Beside each driven wheel of an indoor delivery robot a flat panel closes the base, 600 a year. With y from the wheel's axle and heights from the floor, M4 nuts wait at y = ±165, heights 115 and 185, in a frame whose face is 217 mm from the robot's centre, while the tyre reaches 211 mm. The neighbouring covers begin at y = ±177 and the top cover at height 195.4; bumpers fill the space below height 54 beyond y = ±132. Two bumper end caps are held against the outside by 2.9 mm screws from behind, at y = ±120, height 41. People's shoes and trolleys brush against it.

A flat panel with no bends is quickest to rout from sheet, outline and holes in one clamping. I use 3 mm aluminium 5052, painted. It leaves the full 6 mm between the tyre and its back. In ABS a shoe could close that gap: at shoe height nothing backs the panel for 268 mm, and taken as a beam 167 mm high and 3 mm thick, in ABS of 2300 MPa, it would bend 6 mm under about 13 N and rub on the turning tyre. The aluminium is 30 times as stiff, and by the same sum takes about 390 N to reach the tyre. The panel weighs 0.45 kg, against 0.18 kg in ABS.

The panel is 353.4 mm long, 0.3 mm short of each neighbouring cover. Its middle reaches down to 28 mm from the floor and carries the end caps. Beyond y = ±130.5 it steps up to 55 mm to pass over the bumpers. The steps' inner corners have a 3.2 mm radius, which a router bit can cut.

Four 4.5 mm holes take the M4 screws, and two 3.2 mm holes pass the caps' screws from behind. A 92 mm ring with a short bar is routed over the wheel's hub. At 0.8 mm deep it leaves 2.2 mm of sheet.

The part in build123d (millimetres):

```python
"""Side cover, lying on its back: x is the brief's y, y is the height from the floor, and z points outward from the frame's face."""

from build123d import *

CAB_H = 900
SKIRT_Z = 28
SKIRT_TOP = 195
COVER_T = 3  # aluminium 5052: ABS would bend onto the tyre
SEAM_Y = 177
SIDE_SCREW_Y = 165
SIDE_SCREW_ZS = (115, 185)
ROUNDEL_D = 92
BUMPER_H = 26
BUMPER_END_Y = 132
BUMPER_CAP_SCREW = 12
COVER_FOOT = SKIRT_Z + BUMPER_H + 0.5
WHEEL_D = 170
AXLE_Z = WHEEL_D / 2
SIDES = (1, -1)
CUT = Mode.SUBTRACT


def holes(d, points, plane=Plane.XY):
    with Locations(*[plane.location * Pos(*p) for p in points]):
        Cylinder(d / 2, 3 * CAB_H, mode=CUT)


def outline(points, plane=Plane.XY):
    """A polygon; a third number on a corner is its radius."""
    if sum(a[0] * b[1] - a[1] * b[0] for a, b in zip(points, points[1:] + points[:1])) < 0:
        points = points[::-1]
    with BuildSketch(plane, mode=Mode.PRIVATE) as sketch:
        Polygon(*[p[:2] for p in points], align=None)
        for x, y, r in (p for p in points if len(p) == 3):
            fillet(sketch.vertices().sort_by_distance((x, y, 0))[0], r)
    return sketch.sketch


SIDE_COVER_L, GROOVE, ROUNDEL_BAR = 2 * SEAM_Y - 0.6, (2.5, 0.8), (AXLE_Z - 2, AXLE_Z + 24)
BUMPER_CAP_HOLES = [(s * (BUMPER_END_Y - BUMPER_CAP_SCREW), SKIRT_Z + BUMPER_H / 2) for s in SIDES]
SIDE_COVER_HOLES = [(s * SIDE_SCREW_Y, z) for s in SIDES for z in SIDE_SCREW_ZS]

notch, step = BUMPER_END_Y - 1.5, COVER_FOOT + 0.5
half = [(notch, SKIRT_Z), (notch, step, 3.2), (SIDE_COVER_L / 2, step), (SIDE_COVER_L / 2, SKIRT_TOP)]
with BuildPart() as cover:
    extrude(outline(half + [(-p[0], *p[1:]) for p in half[::-1]]), COVER_T)
    with BuildSketch(Plane.XY.offset(COVER_T)):  # roundel over the wheel's hub
        with Locations((0, AXLE_Z)):
            Circle((ROUNDEL_D + GROOVE[0]) / 2)
            Circle((ROUNDEL_D - GROOVE[0]) / 2, mode=CUT)
        with Locations((0, sum(ROUNDEL_BAR) / 2)):
            SlotCenterToCenter(ROUNDEL_BAR[1] - ROUNDEL_BAR[0], GROOVE[0], rotation=90)
    extrude(amount=-GROOVE[1], mode=CUT)
    holes(4.5, SIDE_COVER_HOLES)
    holes(3.2, BUMPER_CAP_HOLES)

result = cover.part
```
